- Holds a scanning lidar above a mast, off to one side of it, so that the lidar stands on the robot's centre line.
- Lidar: 0.83 kg, 103.3 mm across. Its base has a central 1/4-20 thread, 8 mm deep, and two 4 mm dowel holes at ±44.45 mm across the robot.
- Mast: 40 mm square slotted profile. Its far face is 60 mm left of the lidar's axis, and its top is 7 mm below the lidar's base. M8 slot nuts can sit at any height on that face.
- The lidar spins at 5 to 20 Hz; the mount must not resonate there.
- It must come off and go back without losing its heading.
- Shocks of 5 g, rain.
- Build rate: 50 a year.

An L of folded sheet reaches over the mast's top and down its far face, which gives the screws a long flat to clamp on. I use 3 mm 5052-H32, which folds at an inside radius of 3 mm without cracking. Above the mast it takes 3 of the 7 mm available.

The shelf is 72 mm wide. At 5 g the lidar weighs 41 N, about 60 mm from the bend: 2.4 N m / 108 mm³ = 23 MPa. With the leg held rigid and the lidar taken as a point, the shelf's stiffness of 157 N/mm puts its resonance near 70 Hz. The lidar's height lowers that, so it must be tested against the 20 Hz spin.

Two reamed 3.98 mm holes hold press-fit dowels, so the heading returns after each removal. A 7 mm hole between them clears the lidar's screw. The leg is 56 mm deep, with two 9 mm holes 28 mm apart for M8 screws, which stop it from turning on the mast. The blank is laser-cut, tumbled and folded, and only then anodised, as a coat laid on the flat would crack at the bend.

The part in FreeCAD (millimetres):

```python
"""Lidar bracket. x runs forward and y left from the lidar's axis, and z up the mast from its foot; the lidar's base lies at z = 196."""

import math
import FreeCAD as App
import Part
from FreeCAD import Vector

CLEAR = {3: 3.4, 4: 4.5, 5: 5.5, 6: 6.6, 8: 9, 10: 11, 12: 13}

PROFILE = 40
BRACKET, BRACKET_WIDTH, BRACKET_TOP, BRACKET_LEG, BRACKET_REACH, BRACKET_SCREWS = 3, 72, 196, 56, 52, (152, 180)
DOWEL_HOLE = 3.98  # for 4 m6
LIDAR_DOWELS = (-44.45, 44.45)


def folded(x, y, top, leg, reach, thick):
    """The section, at x, of a sheet whose outer faces lie at y and top, bent at an inside radius of one thickness."""
    bend_y, bend_z = y - 2 * thick, top - 2 * thick

    def on_bend(radius, angle):
        a = math.radians(angle)
        return Vector(x, bend_y + radius * math.cos(a), bend_z + radius * math.sin(a))

    outer = [on_bend(2 * thick, angle) for angle in (0, 45, 90)]
    inner = [on_bend(thick, angle) for angle in (90, 45, 0)]
    foot_outer, foot_inner = Vector(x, y, top - leg), Vector(x, y - thick, top - leg)
    end_outer, end_inner = Vector(x, -reach, top), Vector(x, -reach, top - thick)
    edges = [
        Part.LineSegment(foot_outer, outer[0]).toShape(),
        Part.Arc(*outer).toShape(),
        Part.LineSegment(outer[2], end_outer).toShape(),
        Part.LineSegment(end_outer, end_inner).toShape(),
        Part.LineSegment(end_inner, inner[0]).toShape(),
        Part.Arc(*inner).toShape(),
        Part.LineSegment(inner[2], foot_inner).toShape(),
        Part.LineSegment(foot_inner, foot_outer).toShape(),
    ]
    return Part.Face(Part.Wire(edges))


MAST_Y = PROFILE  # the mast's centre line, from the lidar's axis
BRACKET_Y = MAST_Y + PROFILE / 2 + BRACKET

section = folded(-BRACKET_WIDTH / 2, BRACKET_Y, BRACKET_TOP, BRACKET_LEG, BRACKET_REACH, BRACKET)
part = section.extrude(Vector(BRACKET_WIDTH, 0, 0))

holes = [Part.makeCylinder(CLEAR[8] / 2, BRACKET, Vector(0, BRACKET_Y, z), Vector(0, -1, 0)) for z in BRACKET_SCREWS]
holes.append(Part.makeCylinder(7 / 2, BRACKET, Vector(0, 0, BRACKET_TOP - BRACKET)))
holes += [Part.makeCylinder(DOWEL_HOLE / 2, BRACKET, Vector(0, y, BRACKET_TOP - BRACKET)) for y in LIDAR_DOWELS]

result = part.cut(holes)
Part.show(result)
```
